The head of our floor scanner has two cable sockets under its cover, and the opening above them needs a hood that keeps out scale and knocks. Take the middle of the opening's rear edge, on the cover's flat top, as datum. The opening runs 38 mm forward and is 84 mm wide; behind it the cover drops 20 mm into a well, which is 90 mm wide and open at its front under the skin.

The sockets face rearward, 15 mm in front of the datum, 26 mm to each side and with their axes 3 mm below the top. Their plugs are 22 mm across on the left and 27 mm on the right, and must go on and off with the hood in place. A hand lever moves in a slot that starts 46 mm right of the middle, so stay clear of it. The cover's skin is 2.5 mm thick and has two 3.4 mm holes for M3 screws, 50 mm in front of the datum and 26 mm to each side. We need 80 a year, in the cover's dark colour.

The sockets stand partly above the cover, so the hood has a hump over each, rising to 19 mm at the rear. A 2.5 mm plate joins the humps, and an apron 83.4 mm wide reaches down to 0.3 mm above the well's floor.

The plugs pass through holes of 25 and 30 mm, which leaves 1.5 mm all round. On the right the hump ends at 45.5 mm, just short of the lever's slot.

The apron has to drop through the opening, so it is too narrow for the well: alone it would leave a slot 3.3 mm wide and 17.5 mm high at each side, which lets scale in, and only 0.7 mm beside the right plug's hole, which a knock can break. So the hood's rear face has a strip 2.5 mm thick at each side, from 36 to 44.7 mm off the middle and from the apron's lower edge to 7 mm above the cover's top, with the plug's hole carried through it. It laps the apron's foot by 5.7 mm, closes the slot to 0.3 mm, and leaves 3.7 mm beside the right plug's hole. Outside the apron its front is relieved by 0.3 mm, from its foot up to the cover's top, so that it clears the skin's edge as the hood is lowered.

At 80 a year a mould for this shape would not pay, so it is printed in PA12 and painted. The humps are hollow, with 2.5 mm walls, only over their rear 42 mm, where sockets and wires need the room. Their solid front takes two M3 heat-set inserts, and screws come up through the cover's skin, so no heads show.

The model, in FreeCAD:

```python
"""Port hood. x points to the rear, y to the right and z up; the brief's datum lies at (108, 0, 148)."""

import FreeCAD as App
import Part
from FreeCAD import Vector
from math import atan2

X = Vector(1, 0, 0)
Z = Vector(0, 0, 1)
SIDES = (-1, 1)  # left, right

GAP = 0.3  # between printed pieces
WALL = 2.5
INSERT_LENGTH = 6
COVER_TOP = 148
PORT_Y = 26
PORT_Z = 145
PORT_WALL = 108
WELL_Z = 128
WELL_Y = 45
HOOD_FROM, HOOD_Y, HOOD_TOP = -10, 45.5, 167
HOOD_SEAT = Vector(58, PORT_Y, COVER_TOP - WALL)
PORT_SIZES = ((16, 18), (20, 23))


def zone(x, y, z):
    """A box from x[0] to x[1], y[0] to y[1] and z[0] to z[1]."""
    return Part.makeBox(x[1] - x[0], y[1] - y[0], z[1] - z[0], Vector(x[0], y[0], z[0]))


def facets(corners):
    """The faces of the convex body through those corners: each its normal, and its corners in turn."""
    found = []
    for i, a in enumerate(corners):
        for j, b in enumerate(corners[:i]):
            for c in corners[:j]:
                normal = (b - a).cross(c - a)
                if normal.Length < 1e-6:
                    continue
                normal.normalize()
                heights = [(p - a).dot(normal) for p in corners]
                if max(heights) > 1e-6:
                    if min(heights) < -1e-6:
                        continue
                    normal = normal * -1
                if any((normal - n).Length < 1e-6 for n, _ in found):
                    continue
                points = [p for p, h in zip(corners, heights) if abs(h) < 1e-6]
                centre = Vector(0, 0, 0)
                for p in points:
                    centre = centre + p * (1 / len(points))
                u = points[0] - centre
                v = normal.cross(u)
                points.sort(key=lambda p: atan2((p - centre).dot(v), (p - centre).dot(u)))
                found.append((normal, points))
    return found


def faceted(corners, wall=0.0, open_to=None):
    """The faceted body through those corners; with a wall, the room inside it, which stays open at the face that looks toward open_to."""
    sides = facets(corners)
    faces = [Part.Face(Part.makePolygon(points + [points[0]])) for _, points in sides]
    body = Part.Solid(Part.Shell(faces))
    if wall:
        block = zone((-200, 200), (-200, 200), (0, 400))
        for normal, points in sides:
            if open_to is None or normal.dot(open_to) < 0.999:
                place = App.Placement(points[0] - normal * wall, App.Rotation(Z, normal))
                body = body.cut(block.transformed(place.toMatrix()))
    return body


def hump_corners(s):
    return [Vector(x, s * y, z) for x, y, z in [
        (HOOD_FROM, 8, COVER_TOP), (HOOD_FROM, 41, COVER_TOP),
        (HOOD_FROM + 6, 3, COVER_TOP), (HOOD_FROM + 6, HOOD_Y, COVER_TOP),
        (PORT_WALL, 3, COVER_TOP), (PORT_WALL, HOOD_Y, COVER_TOP),
        (HOOD_FROM + 3, 10, COVER_TOP + 3.5), (HOOD_FROM + 3, 40, COVER_TOP + 3.5),
        (PORT_WALL, 13, HOOD_TOP), (PORT_WALL, 39, HOOD_TOP),
        (PORT_WALL, 7, HOOD_TOP - 7), (PORT_WALL, HOOD_Y, HOOD_TOP - 7),
    ]]


part = zone((HOOD_FROM + 12, PORT_WALL), (-12, 12), (COVER_TOP, COVER_TOP + WALL))
apron = zone((PORT_WALL - WALL, PORT_WALL), (-WELL_Y + 3.3, WELL_Y - 3.3), (WELL_Z + GAP, COVER_TOP))
solids = [apron]
cuts = []
for s in SIDES:
    solids.append(faceted(hump_corners(s)))
    cuts.append(faceted(hump_corners(s), WALL, Z * -1).common(zone((66, 200), (-100, 100), (0, 200))))
    solids.append(zone((PORT_WALL, PORT_WALL + WALL), sorted((s * 36, s * (WELL_Y - GAP))), (WELL_Z + GAP, COVER_TOP + 7)))  # strip that shuts the well beside the apron
    cuts.append(zone((PORT_WALL, PORT_WALL + GAP), sorted((s * (WELL_Y - 3.3), s * WELL_Y)), (WELL_Z, COVER_TOP)))  # it clears the skin's edge as the hood is lowered
for s, (_, coupling) in zip(SIDES, PORT_SIZES):
    cuts.append(Part.makeCylinder((coupling + 7) / 2, 2 * (WALL + 1), Vector(PORT_WALL - WALL - 1, s * PORT_Y, PORT_Z), X))  # through strip and apron
for s in SIDES:
    # insert holes
    cuts.append(Part.makeCylinder((3 + 1) / 2, INSERT_LENGTH + 1.5, Vector(HOOD_SEAT.x, s * HOOD_SEAT.y, HOOD_SEAT.z + WALL), Z))

part = part.multiFuse(solids).removeSplitter()
for tool in cuts:
    part = part.cut(tool)

result = part.removeSplitter()
Part.show(result)
```
